A servo gearbox needs 50,000 of these compound gears a year. The gear spins on a fixed 1.5 mm steel pin; heights are from the gearbox deck.

The awkward neighbour is a fixed turret round the pin's foot: 6.6 mm across at z 0.6, 6.4 at z 2.8, then 3.9 up to its top at z 4.6, which carries the gear. A cover boss limits lift at z 11.45.

Input, 5.3:1: a brass pinion at 9.45 mm centres, 10 teeth, module 0.3, 25 degrees, shift +0.15, z 0.3 to 2.4, pushing with 12 N. Output, 3.2:1, on the same side and at the same centres: a wheel of 32 teeth, module 0.45, shift -0.2, z 7.8 to 11.25, taking 39 N.

Between them, also at 9.45 mm, another gear of 4 mm radius occupies z 2.4 to 7.8. Parts below reach z 0.3. The side walls are 8.9 mm from the axis; a lip at the end wall comes nearer, to 8.45 mm, and stands up to z 0.9. Speed is 570 rpm, greased.

With a turret where the hub should be, the gear becomes a bell. The big wheel sits at the bell's foot, the bell clears the turret by about 0.3 mm all round, and the pinion stands on top.

The wheel has 53 teeth of module 0.3. It lies between z 0.6 and 2.1, which leaves 0.3 mm to the parts below and to the gear above. The bell is 9.4 mm across with a wall of about 1.2 mm, and passes the 4 mm gear with 0.7 mm to spare.

A collar lifts the 10-tooth, module 0.45 pinion to the height of its wheel. The 1.54 mm bore runs from z 4.6 to 11.25, long enough to resist tilting from two tooth forces at different heights.

It is one moulding in PA6 with 30% glass. Fillets ease the corners where bell, wheel and collar meet, and three gates in dimples feed the foot evenly.

The part in CadQuery (millimetres):

```python
"""Second gear."""

import math
import cadquery as cq

COVER_H = 13.8
WALL, PLATE = 1, 1.2  # rounding of the bell's shoulder; thickness of the bell's top
INNER_R = 0.4
PRESSURE_ANGLE = 25
# module, count, shift, thinning, addendum, dedendum, root
WHEEL_2 = (0.3, 53, -0.15, 0.06, 1, 1.35, 0.25)
PINION_3 = (0.45, 10, 0.2, 0.01, 1, 1.2, 0.25)
WHEEL_2_Z = (0.6, 2.1)
WHEEL_3_Z = (7.8, 11.25)
WHEEL_4_Z = (2, 7.5)
BELL_D, BELL_BORE, COLLAR_D = 9.4, 7.2, 5.8  # hollow hub of gear 2, and the collar under its pinion
DIMPLE_D, DIMPLE_DEPTH, GATES = 1.4, 0.3, 3  # each moulded gear has its gates in a ring of dimples
GATE_R = 4.7
GEAR_BORE = 1.54
RELIEF = 0.2
TURRET_DRAFT = 3
TURRET_TOP = 4.6


def polar(radius, angle):
    return radius * math.cos(angle), radius * math.sin(angle)


def post(d, root, tip, draft):
    """A round boss or core pin, d across at height root, drafted toward height tip."""
    length = tip - root
    tip_r = d / 2 - length * math.tan(math.radians(draft))
    return cq.Workplane(obj=cq.Solid.makeCone(d / 2, tip_r, length, cq.Vector(0, 0, root)))


def rim(part, z, d):
    """The circular edge of part at height z whose diameter is nearest to d."""
    circles = [e for e in part.edges("%CIRCLE").vals() if e.IsClosed() and abs(e.Center().z - z) < 0.01]
    return min(circles, key=lambda e: abs(2 * e.radius() - d))


def tooth_outline(teeth, z, phase=0):
    """Involute teeth with round roots at height z; the first tooth stands phase pitches from +X."""
    module, count, shift, thinning, addendum, dedendum, root = teeth
    pitch_r, alpha, step = module * count / 2, math.radians(PRESSURE_ANGLE), 2 * math.pi / count
    base_r, tip_r, root_r = pitch_r * math.cos(alpha), pitch_r + module * (addendum + shift), pitch_r - module * (dedendum - shift)
    on_base = (math.pi / 2 + 2 * shift * math.tan(alpha) - thinning / module) / count + math.tan(alpha) - alpha
    foot, tip = (math.sqrt((r / base_r) ** 2 - 1) for r in (max(base_r, root_r + root * module), tip_r))
    parts = 4 if count < 30 else 2  # a flank is two arcs where it curves much, else one
    rolls = [math.sqrt(foot**2 + (tip**2 - foot**2) * (k / parts) ** 1.3) for k in range(parts + 1)]
    flank = [(base_r * math.hypot(1, roll), on_base - roll + math.atan(roll)) for roll in rolls]
    stations = [*[(r, -a) for r, a in flank], (tip_r, 0), *flank[::-1], (root_r, step / 2), (flank[0][0], step - flank[0][1])]
    outline = cq.Workplane("XY", origin=(0, 0, z)).moveTo(*polar(stations[0][0], phase * step + stations[0][1]))
    for k in range(count):
        points = [polar(r, (k + phase) * step + a) for r, a in stations]
        for i in range(1, len(points), 2):
            outline = outline.threePointArc(points[i], points[i + 1])
    return outline.close()


def gate_dimples(z):
    """The dimples in a gear's lower face at height z that keep the gates' scars under the face."""
    dimple = post(DIMPLE_D, z, z + DIMPLE_DEPTH, 10).val()
    return cq.Workplane("XY").polarArray(GATE_R, 0, 360, GATES).eachpoint(lambda loc: dimple.moved(loc))


def gear_bore(d, z):
    """The bore of a gear, with a lead-in for the pin in its face at height z, which looks down."""
    return (
        cq.Workplane("XZ")
        .polyline([(0, z), (d / 2 + RELIEF, z), (d / 2, z + RELIEF), (d / 2, COVER_H), (0, COVER_H)])
        .close()
        .revolve(360, (0, 0), (0, 1))
    )


bell_top = TURRET_TOP + PLATE
gear = (
    tooth_outline(WHEEL_2, WHEEL_2_Z[0], 0.5)
    .extrude(WHEEL_2_Z[1] - WHEEL_2_Z[0])
    .union(post(BELL_D, WHEEL_2_Z[1], bell_top, TURRET_DRAFT))
    .faces(">Z")
    .edges()
    .fillet(WALL)
    .union(post(COLLAR_D, bell_top, WHEEL_4_Z[1], 1))
    .union(tooth_outline(PINION_3, WHEEL_4_Z[1], 0.5).extrude(WHEEL_3_Z[1] - WHEEL_4_Z[1]))
    .cut(post(BELL_BORE, WHEEL_2_Z[0], TURRET_TOP, TURRET_DRAFT))
)
rims = [rim(gear, WHEEL_2_Z[1], BELL_D), rim(gear, TURRET_TOP, BELL_BORE), rim(gear, bell_top, COLLAR_D)]
gear = gear.newObject(rims).fillet(INNER_R)

result = gear.cut(gear_bore(GEAR_BORE, TURRET_TOP)).cut(gate_dimples(WHEEL_2_Z[0]))
```
